The first gear of a toy's drive sits on the shaft of a small DC motor. All sizes are in mm from the motor's face.

- Shaft: 2.0 across, knurled, ends at 10. The motor's nose ends at 1.7.
- Mating wheel: 32 teeth, module 0.5, pressure angle 20°, teeth thinned by 0.08 for backlash, profile shift −0.4. It lies from 3.8 to 6.6, with its axis 10.25 from the shaft's.
- The gearbox wall leaves a round hole of 7 about the shaft.
- Motor: up to 8,700 rpm, stall torque 2.9 mN·m.
- It must be quick to fit to the right depth, without a gauge.
- Greased, indoors, 100,000 a year.

The centre distance settles the teeth: 2 × 10.25/0.5 = 41, less 32 leaves 9. So few would be badly undercut, so I shift them out by 0.4, which matches the wheel's −0.4 and keeps the distance.

At stall a tooth carries 2.9/2.25 = 1.3 N, which is little. Moulded acetal takes it, and runs more quietly than metal.

The teeth are 4.2 long and cover the wheel with 1.1 to spare on one side and 0.3 on the other. A plain hub, 3.6 across, carries on to the end of the shaft. The ram presses until it meets the shaft's end, and the depth is right. The hub also lengthens the grip to 7.0, the lead-in of 0.3 not counted. The bore is 1.94, a press fit of 0.06 on the knurl, and has a lead-in. At the tooth roots 0.85 of wall is left round it.

CAD program (CadQuery, mm):

```python
"""Motor pinion. It is pressed on until the ram meets the end of the shaft.

Z = 0 is the teeth's end toward the motor, 2.7 from the motor's face, and +Z points away from the motor.
MOTOR_PINION_X and MOTOR_X are the places of that end and that face in the toy.
"""

import math
import cadquery as cq

PIN_DRAFT = 0.7
PIN_D = 2
LEAD_IN, PRESS_FIT = 0.3, 0.06  # at the mouth of a bore; how much tighter a pressed bore is than its shaft
MODULE, PRESSURE_ANGLE = 0.5, 20
STAGES = ((10, 32), (10, 30), (10, 30), (9, 32))  # teeth of pinion and wheel, from the crankshaft to the motor: 102.4 to 1
SHIFT = 0.4  # pinions are shifted out
MOTOR_PINION_X, MOTOR_PINION_LONG, MOTOR_PINION_HUB_D = 8.5, 4.2, 3.6  # its hub ends flush with the motor's shaft
MOTOR_X = 5.8
MOTOR_SHAFT = (10, 38)


def polar(radius, degrees):
    return radius * math.cos(math.radians(degrees)), radius * math.sin(math.radians(degrees))


def spur(teeth):
    """The outline of an involute pinion with a tooth on +x. Each flank is an arc through three points of the involute."""
    angle = math.radians(PRESSURE_ANGLE)
    base = MODULE * teeth / 2 * math.cos(angle)
    root, tip = MODULE * (teeth / 2 + SHIFT - 1.25), MODULE * (teeth / 2 + SHIFT + 1)
    middle = (base + tip) / 2

    def flank(r, k, side):
        press = math.acos(min(base / r, 1))
        half = (math.pi / 2 + 2 * SHIFT * math.tan(angle)) / teeth + math.tan(angle) - angle - math.tan(press) + press
        return polar(r, 360 * k / teeth + side * math.degrees(half))

    outline = cq.Workplane("XY").moveTo(*flank(root, 0, -1))
    for k in range(teeth):
        if k:
            outline = outline.lineTo(*flank(root, k, -1))
        outline = (
            outline.lineTo(*flank(base, k, -1))
            .threePointArc(flank(middle, k, -1), flank(tip, k, -1))
            .lineTo(*flank(tip, k, 1))
            .threePointArc(flank(middle, k, 1), flank(base, k, 1))
            .lineTo(*flank(root, k, 1))
        )
    return outline.close()


hub = (
    cq.Workplane("XY", origin=(0, 0, MOTOR_PINION_LONG))
    .circle(MOTOR_PINION_HUB_D / 2)
    .extrude(MOTOR_X + MOTOR_SHAFT[0] - MOTOR_PINION_X - MOTOR_PINION_LONG, taper=PIN_DRAFT)
)

pinion = (
    spur(STAGES[3][0])
    .extrude(MOTOR_PINION_LONG)
    .union(hub)
    .faces(">Z")
    .workplane()
    .hole(PIN_D - PRESS_FIT)
)

# lead-in at the motor's end of the bore
pinion = pinion.edges(cq.selectors.NearestToPointSelector((0, 0, 0))).chamfer(LEAD_IN)

result = pinion
```
